This piece carries the controls and the laser scanner at each end of a mobile robot's base, behind a plastic shell; 100 are needed a year. Measured from the robot's middle and the floor, two M6 posts stand 104 mm to either side and 350 mm out, with their tops at 156 mm. The shell's window is 216 mm wide and runs from 88.5 to 135.5 mm high; the shell's inside lies at least 417 mm out, and its lower edge, 50 mm high and 432 to 435 mm out, needs a support at the centre. Five 22 mm control devices, one up to 42 mm across and the rest up to 37 mm, show in the window, and a hand may strike the stop button with 100 N. The scanner has two M3 threads 40 mm apart, 377 mm out, and its optics begin 46.5 mm above its foot and must clear a hood at 203 mm.

One folded sheet can do all three jobs: shelf, control face and support. I take 2.5 mm S355MC, laser-cut and folded twice, then tumbled because hands meet its edges, and powder-coated.

The shelf lies on the posts with its top at 158.5 mm, which lifts the scanner's optics 2 mm clear of the hood. The face drops from it 416 mm out, just inside the shell. It is 228 mm wide, so it covers the window by 6 mm each side. Five 22.3 mm holes at a pitch of 41 mm leave 18.7 mm of metal between them.

A 100 N blow, 47 mm under the shelf, gives 4.7 N m. Over the full width that would be 20 MPa, but the shelf is held only at its two posts. The stop button sits 78 mm off centre, so the nearer post takes up to 182/208 of the moment, or 4.1 N m. The post stands 10 mm from the sheet's side edge; on a strip 20 mm wide there, 4.1 N m makes about 197 MPa. DC01 may yield from 140 MPa, so a panel of it could stay bent after such a blow. S355MC yields at 355 MPa, 1.8 times the stress, and folds well at the inner radius of 2.5 mm. It is hot-rolled, so I order it pickled: powder holds badly on mill scale. Below 78 mm only a tongue 42 mm wide goes on. It folds outward 1 mm under the shell's edge and catches it if it sags.

The model, in build123d:

```python
"""End panel. Button panel, scanner shelf and, 1 mm under the shell's lower edge, the tab that catches it if it sags."""

import math
from build123d import *

CLEAR = {3: 3.4, 4: 4.5, 5: 5.5, 6: 6.6, 8: 9, 10: 11}
SWIVEL_CASTOR_PLATE_H = 100  # total height, floor to plate top
SKIRT_Z = 50
SHELF_T = 6
CASTOR_H = SWIVEL_CASTOR_PLATE_H
SHELF_Z = CASTOR_H + SHELF_T
FACE_Y, FACE_W, FACE_T, FACE_LOW, TAB_W, TAB_Y = 416, 228, 2.5, 78, 42, 434  # the sheet is S355MC, pickled; DC01 could stay bent after a blow on the stop button
POST_X, POST_Y, POST_L = 104, 350, 50
FACE_TOP = SHELF_Z + POST_L + FACE_T
BUTTON_Z, BUTTON_HOLE, BASE_STOP_X, BASE_BUTTONS_X = 110, 22.3, -78, (-37, 4, 45, 86)
SCANNER_Y = 377
SCANNER_HOLES = 40
DOWN = (Align.CENTER, Align.CENTER, Align.MAX)
X, Y, Z = Vector(1, 0, 0), Vector(0, 1, 0), Vector(0, 0, 1)
CUT = Mode.SUBTRACT


def corners(points):
    """A closed outline (r, z) in which a third number breaks that corner by so much."""
    out = []
    for before, here, after in zip(points[-1:] + points[:-1], points, points[1:] + points[:1]):
        if len(here) == 2:
            out.append(tuple(here))
            continue
        for other in (before, after):
            far = math.dist(here[:2], other[:2])
            out.append(tuple(a + (b - a) * here[2] / far for a, b in zip(here[:2], other[:2])))
    return out


def section(points):
    """The half section of a round piece, to revolve about Z."""
    return Face(Wire.make_polygon([(r, 0, z) for r, z in corners(points)]))


def facing(origin, normal, x_dir=None):
    """A place whose z is the normal."""
    return Location(Plane(origin=origin, x_dir=x_dir, z_dir=normal) if x_dir else Plane(origin=origin, z_dir=normal))


def sink(places, steps):
    """Cuts one stepped hole (radius, depth) at each place."""
    tool = Solid.revolve(section([(0, 0.2), (steps[0][0], 0.2), *((r, -deep) for r, deep in steps), (0, -steps[-1][1])]), 360, Axis.Z)
    with Locations(*places):
        add(tool, mode=CUT)


def drilled(places, d, deep):
    sink(places, [(d / 2, deep)])


def bent_strip(points, t, inner_r):
    """The section of a bent sheet: its middle line through the points, with round bends."""
    with BuildSketch() as strip:
        with BuildLine():
            FilletPolyline(*points, radius=inner_r + t / 2)
        trace(line_width=t)
    return strip.sketch


def end_panel_line():
    y, low = FACE_T / 2 - FACE_Y, SKIRT_Z - 1 - FACE_T / 2
    return [(12 - POST_Y, FACE_TOP - FACE_T / 2), (y, FACE_TOP - FACE_T / 2), (y, low), (-TAB_Y, low)]


def on_face(x):
    return facing((x, -FACE_Y, BUTTON_Z), -Y, X)


def scanner_screws(z, way):
    return [facing((side * SCANNER_HOLES / 2, -SCANNER_Y, z), Z * way) for side in (-1, 1)]


with BuildPart() as panel:
    extrude(Plane.YZ * bent_strip(end_panel_line(), FACE_T, FACE_T), FACE_W / 2, both=True)
    with Locations(*[(side * (FACE_W + TAB_W) / 2, -FACE_Y, FACE_LOW) for side in (-1, 1)]):
        Box(FACE_W, 100, 100, align=DOWN, mode=CUT)
    drilled([on_face(x) for x in (BASE_STOP_X, *BASE_BUTTONS_X)], BUTTON_HOLE, FACE_T)
    drilled([Pos(side * POST_X, -POST_Y, FACE_TOP) for side in (-1, 1)], CLEAR[6], FACE_T)
    drilled(scanner_screws(FACE_TOP, 1), CLEAR[3], FACE_T)

result = panel.part
```
